Current from a toy's battery, up to 2 A at 6 V, leaves through one fixed contact under an AAA cell's positive pip. The contact lies on a plastic floor 1.5 mm thick. Measured from the cell's axis, a 1.8 mm plastic peg stands 5.2 mm above it, to be spread into a head 2.9 mm across, and a 2.8 mm hole goes through the floor 3.75 mm below it. The pip may reach 3.4 mm from the axis, and the next contact begins 7.4 mm above it. A spring holds the cell against the contact with 4 N. A lead with 1 mm insulation is soldered on behind the floor, and cells may leak or be changed many times. 50,000 a year.

Brass strip, 0.3 mm thick and nickel-plated, conducts well, solders easily and resists what leaks from a cell. The floor takes the 4 N, so the contact need not be stiff, and one die cuts and bends it.

The plate is 6.4 mm wide and runs from the tag to 6.65 mm above the axis, just under the peg's spread head and 0.75 mm short of the next contact. Its 1.9 mm hole fits over the peg. The head's edge stays 3.75 mm from the axis, so the pip never lands on plastic.

At the lower end a tag, 2.4 mm wide, is bent back through the floor over an inside radius of one thickness. It is 4.5 mm long and stands 3 mm out behind. There a 1.1 mm eye holds the wire while it is soldered, away from the floor that the iron would melt. Peg and tag together keep the contact from turning.

The model, in build123d:

```python
"""Plus contact, drawn lying flat: +x is up in the toy, the floor's face is z = 0, and the cell is on the +z side."""

import math
from build123d import *

DRAFT = 0.6
CELL_PITCH = 10.6
CONTACT_T = 0.3
CONTACT_W = 6.4
CONTACT_R = 1.5
CONTACT_HOLE = 1.9
CRIMP_H = 0.7
SPRING_STAKE, PLUS_STAKE = 4.2, 5.2  # from a cell's axis; the pip of the thinnest cell strays 3.4 from it
TAG_AT = -3.75
TAG_W = 2.4
TAG_L = 4.5
TAG_EYE = 1.1
SPRING_D = 4
SPRING_WIRE = 0.4


def boss(points, d, z0, z1, draft=DRAFT, plane=Plane.XY, mode=Mode.ADD):
    """Round bosses along the plane's normal: d across at z0, and narrowing toward z1."""
    height = abs(z1 - z0)
    tip = d - 2 * height * math.tan(math.radians(draft))
    low, high = (d, tip) if z1 > z0 else (tip, d)
    places = [Plane(plane.from_local_coords((x, y, min(z0, z1))), plane.x_dir, plane.z_dir) for x, y in points]
    add([Solid.make_cone(low / 2, high / 2, height, p) if draft else Solid.make_cylinder(d / 2, height, p) for p in places], mode=mode)


def hole(points, d, z0, z1, draft=0.0, plane=Plane.XY):
    boss(points, d, z0, z1, draft, plane, Mode.SUBTRACT)


CENTRE = [(0, 0)]
FACE = Plane.XZ
SIDE = Plane.YZ
CRIMP_D = SPRING_D - 2 * SPRING_WIRE + 0.05  # a collar drawn from the contact grips the spring's end coil
CRIMP_HOLE = CRIMP_D - CONTACT_T


def contact(first, last, stake, spring, tag):
    """A contact along x, from first to last, with a cell's axis at 0. It may have a collar for a spring, and a tag that is bent down."""
    with BuildPart() as plate:
        with BuildSketch():
            with Locations(((first + last) / 2, 0)):
                RectangleRounded(last - first, CONTACT_W, CONTACT_R)
        extrude(amount=CONTACT_T)
        hole([(stake, 0)], CONTACT_HOLE, 0, CONTACT_T)
        if spring:
            boss(CENTRE, CRIMP_D, CONTACT_T, CONTACT_T + CRIMP_H, 0)
            hole(CENTRE, CRIMP_HOLE, 0, CONTACT_T + CRIMP_H)
        if tag:
            inner, outer = TAG_AT + CONTACT_T / 2, TAG_AT - CONTACT_T / 2
            with BuildSketch(FACE) as side:
                Polygon((first, 0), (first, CONTACT_T), (outer, CONTACT_T), (outer, -TAG_L), (inner, -TAG_L), (inner, 0), align=None)
                for corner, radius in (((inner, 0), CONTACT_T), ((outer, CONTACT_T), 2 * CONTACT_T)):
                    fillet(side.vertices().sort_by_distance(corner)[0], radius)
            extrude(amount=TAG_W / 2, both=True)
            hole([(0, TAG_W / 2 - TAG_L)], TAG_EYE, outer, inner, 0, SIDE)
    return plate.part


CONTACTS = {"bridge": (-CONTACT_W / 2, CELL_PITCH + CONTACT_W / 2, SPRING_STAKE, True, False),
            "plus": (TAG_AT + 1.15, PLUS_STAKE + 1.45, PLUS_STAKE, False, True),
            "minus": (TAG_AT + 1.15, SPRING_STAKE + 1.6, SPRING_STAKE, True, True)}

result = contact(*CONTACTS['plus'])
```
